This is the lower front wall of a delivery robot's base. Datum: the floor under the robot's middle, y rearward, z up.

It stands on a steel chassis whose top is at z = 101, with 5.5 mm holes for M4 screws from below at (±200,-166) and (±85,-222). A light diffuser, 45 mm wide, is cemented on at z = 160. Its outline is 460 mm wide, reaches y = -255, and has 85 mm corners and a front bowed to 1,400. An LED strip, 8 x 2 mm, must stand on edge under it, 20 mm inside the outline, shining outward.

A touch switch, 450 x 14 x 3 mm, and a foam bumper are bonded outside between z = 20 and 57; the bumper stands out furthest from z = 23 to 43, and the switch's lead enters at x = -20, z = 37. Side sills, whose tops lie at z = 56, end at y = -177.5. Side panels hide the rear ends.

Driven against a wall, the robot pushes with up to 280 N. Technicians remove the skirt often. Floors are mopped. 3,000 a year.

A bowed wall with legs, a rib and a shelf in one piece calls for moulding. I use ABS, 3 mm thick, widening toward the floor by 1 degree of draft.

The top turns in as a flange that reaches 46 mm from the outline, so the whole 45 mm diffuser has a seat, and the wall is stiffened. A rib 10 mm high on the flange backs the LED strip. A shallow pocket at the front edge takes the stub of the diffuser's gate.

Four hollow legs reach down to the chassis. Their feet hold brass M4 inserts, because threads cut in plastic would wear out with repeated removal. The 280 N shares out to 70 N a screw sideways. It also comes in at about z = 33, 68 mm below the feet, and so tips the skirt: with 56 mm between the two rows of screws, 280 x 68 / 56 = 340 N lifts the rear pair, or 170 N of pull a screw. An M4 insert melted 8 mm deep into ABS holds several times that. Boss roots have 1 mm radii.

The lower corners stop at y = -178 to spare the sills; above these the wall runs on to between y = -141 and -146, behind the side panels. A slide forms the 12 mm hole for the switch's lead.

The part in FreeCAD (millimetres):

```python
"""Front skirt."""

import math
import FreeCAD as App
import Part
from FreeCAD import Vector


def tan(degrees):
    return math.tan(math.radians(degrees))


def sin(degrees):
    return math.sin(math.radians(degrees))


def cos(degrees):
    return math.cos(math.radians(degrees))


WIDTH = 519
DEPTH = 531
SIDES = (-1, 1)
WALL = 3  # moulded shells
DRAFT = 1
SHUT_OFF = 3  # lean of the edges where a mould's steel shuts on steel
EASE, ROOT_R = 0.4, 1  # radii in the mouldings' inside corners: between walls as a share of the wall, and at the roots of bosses
SEAM = 0.5  # between neighbouring shells
RIB = 1.6
WELL_D, WELL_WALL, WELL_FLOOR = 9.5, 2, 2.5  # hollow in each leg: its width at the bottom, the wall round it and the floor under it
INSERT_D, INSERT_L, INSERT_BOSS = 5, 8, 10  # M4 brass inserts in the shells that come off for service
BASE_W, BASE_D, BASE_R, BASE_BOW = 230, 255, 85, 1400  # half width, half depth, corner radius, radius of front and back
SKIRT_Z = 20
SLOT_Z = 160
SKIRT_END, SKIRT_HEEL, SKIRT_FLANGE = 146, 140.5, 46  # the skirts end behind the side panels: at the light band, and over the sill
GATE_POCKET = (16, 3, 0.8)  # in the top of the front skirt, for the stub of the diffuser's gate
SKIRT_SCREWS = [(s * x, -y) for s in SIDES for x, y in ((200, 166), (85, 222))]
LENS_RISE = 21
BUMPER_END = 178
SILL_TOP = 56
EDGE_Z = 37
CASTER_H = 96
CHASSIS_T = 5
CHASSIS_TOP = CASTER_H + CHASSIS_T
EDGE_LEAD_X, EDGE_LEAD_HOLE = -20, 12
STRIP_INSET = 20
STRIP_RIB = 10


def oblong(width, height, radius, v, z):
    """A rectangle about (0, v) with round corners."""
    a, b = width / 2 - radius, height / 2 - radius
    turns = []
    for x, y, start in ((a, b, 0), (-a, b, 90), (-a, -b, 180), (a, -b, 270)):
        turns.append([Vector(x + radius * cos(start + t), v + y + radius * sin(start + t), z) for t in (0, 45, 90)])
    edges = []
    for k, turn in enumerate(turns):
        edges.append(Part.Arc(*turn).toShape())
        edges.append(Part.LineSegment(turn[2], turns[(k + 1) % 4][0]).toShape())
    return Part.Wire(edges)


def peg(at, way, diameter, length, draft=DRAFT):
    """A cone that starts at a point with this diameter and widens along way."""
    if not draft:
        return Part.makeCylinder(diameter / 2, length, Vector(*at), Vector(*way))
    return Part.makeCone(diameter / 2, diameter / 2 + length * tan(draft), length, Vector(*at), Vector(*way))


def plan(z, inset=0):
    """The base seen from above: straight sides, bowed front and back, round corners."""
    cx = BASE_W - BASE_R
    swing = math.degrees(math.asin(cx / (BASE_BOW - BASE_R)))
    cy, r = BASE_D - BASE_BOW + (BASE_BOW - BASE_R) * cos(swing), BASE_R - inset
    arc = [(cx + r * cos(t), cy + r * sin(t)) for t in (0, 45, 90 - swing)]
    a, b, c, d = ([Vector(sx * x, sy * y, z) for x, y in arc[::sx * sy]] for sx, sy in ((1, 1), (-1, 1), (-1, -1), (1, -1)))
    curves = [Part.Arc(*a), Part.Arc(a[2], Vector(0, BASE_D - inset, z), b[0]), Part.Arc(*b), Part.LineSegment(b[2], c[0]),
              Part.Arc(*c), Part.Arc(c[2], Vector(0, inset - BASE_D, z), d[0]), Part.Arc(*d), Part.LineSegment(d[2], a[0])]
    return Part.Wire([curve.toShape() for curve in curves])


def skirt_body(low, high, inset=0):
    """The skirts' outer form, which widens toward the floor by its draft."""
    return Part.makeLoft([plan(z, inset + (z - SLOT_Z) * tan(DRAFT)) for z in (low, high)], True, True)


def across(ends):
    """A prism over the whole width, from its corners (y, z) seen from the side."""
    points = [Vector(-WIDTH, y, z) for y, z in ends]
    return Part.Face(Part.makePolygon(points + points[:1])).extrude(Vector(2 * WIDTH, 0, 0))


def skirt_reach(way, top):
    """A skirt seen from the side; its lower corner spares the sill."""
    low, step, high = SKIRT_Z - 1, SILL_TOP + SEAM, top + 1
    ends = [(BUMPER_END + (step - low) * tan(SHUT_OFF), low), (DEPTH, low), (DEPTH, high),
            (SKIRT_HEEL + (high - step) * tan(SHUT_OFF), high), (SKIRT_HEEL, step), (BUMPER_END, step)]
    return across([(way * y, z) for y, z in ends])


def skirt_room(top):
    """The room inside a skirt, rounded about its ceiling."""
    room = skirt_body(SKIRT_Z - 1, top - WALL, WALL)
    return room.makeFillet(EASE * WALL, [e for e in room.Edges if e.CenterOfMass.z > top - WALL - 0.01])


def skirt(way, top):
    """Half of the base's wall with a flange on top; way is -1 at the front and 1 at the back."""
    half = skirt_body(SKIRT_Z, top).cut(skirt_room(top))
    half = half.cut(Part.Face(plan(top - WALL, SKIRT_FLANGE)).extrude(Vector(0, 0, WALL)))
    return half.common(skirt_reach(way, top))


def lead_hole(way):
    """For a switch strip's lead"""
    return peg((-way * EDGE_LEAD_X, way * (BASE_D - 6), EDGE_Z), (0, way, 0), EDGE_LEAD_HOLE, 60, 2)


def light_reach(short=0):
    """The part of the base that the light band takes."""
    end, low, rise = SKIRT_END + short, SLOT_Z - 2, 2 * LENS_RISE
    return across([(-end, low), (-DEPTH, low), (-DEPTH, low + rise), (-end - rise * tan(3), low + rise)])


def gate_pocket():
    width, height, depth = GATE_POCKET
    v, lean = SEAM + height / 2 - BASE_D, depth * tan(10)
    return Part.makeLoft([oblong(width - 2 * lean, height - 2 * lean, 1 - lean, v, SLOT_Z - depth),
                          oblong(width, height, 1, v, SLOT_Z)], True, True)


def front_skirt_shell():
    """With the rib for the LED strip, and hollow legs that are screwed from below"""
    shell = skirt_body(SLOT_Z, SLOT_Z + STRIP_RIB, STRIP_INSET)
    shell = shell.cut(Part.makeLoft([plan(SLOT_Z + high, STRIP_INSET + RIB - high * tan(DRAFT)) for high in (0, STRIP_RIB)], True, True))
    shell = shell.common(light_reach(2))
    shell = shell.fuse(skirt(-1, SLOT_Z)).removeSplitter()
    shell = shell.cut(gate_pocket())

    up = (0, 0, 1)
    seat = CHASSIS_TOP + INSERT_L
    length = SLOT_Z - seat
    for x, y in SKIRT_SCREWS:
        leg = peg((x, y, seat), up, WELL_D + 2 * WELL_WALL, length - 1)
        boss = peg((x, y, CHASSIS_TOP), up, INSERT_BOSS, INSERT_L + WELL_FLOOR)
        shell = shell.fuse(leg.fuse(boss))
    for x, y in SKIRT_SCREWS:
        shell = shell.cut(peg((x, y, seat + WELL_FLOOR), up, WELL_D, length))
        shell = shell.cut(peg((x, y, CHASSIS_TOP), up, INSERT_D, INSERT_L + WELL_FLOOR, 0))
    shell = shell.removeSplitter()

    # The square inside corners in which the legs meet the flange
    roots = [e for e in shell.Edges if isinstance(e.Curve, Part.Circle)
             and e.Curve.Radius < WELL_D and abs(e.Curve.Center.z - (SLOT_Z - WALL)) < 0.01]
    return shell.makeFillet(ROOT_R, roots)


front = front_skirt_shell().cut(lead_hole(-1))

result = front
Part.show(result)
```
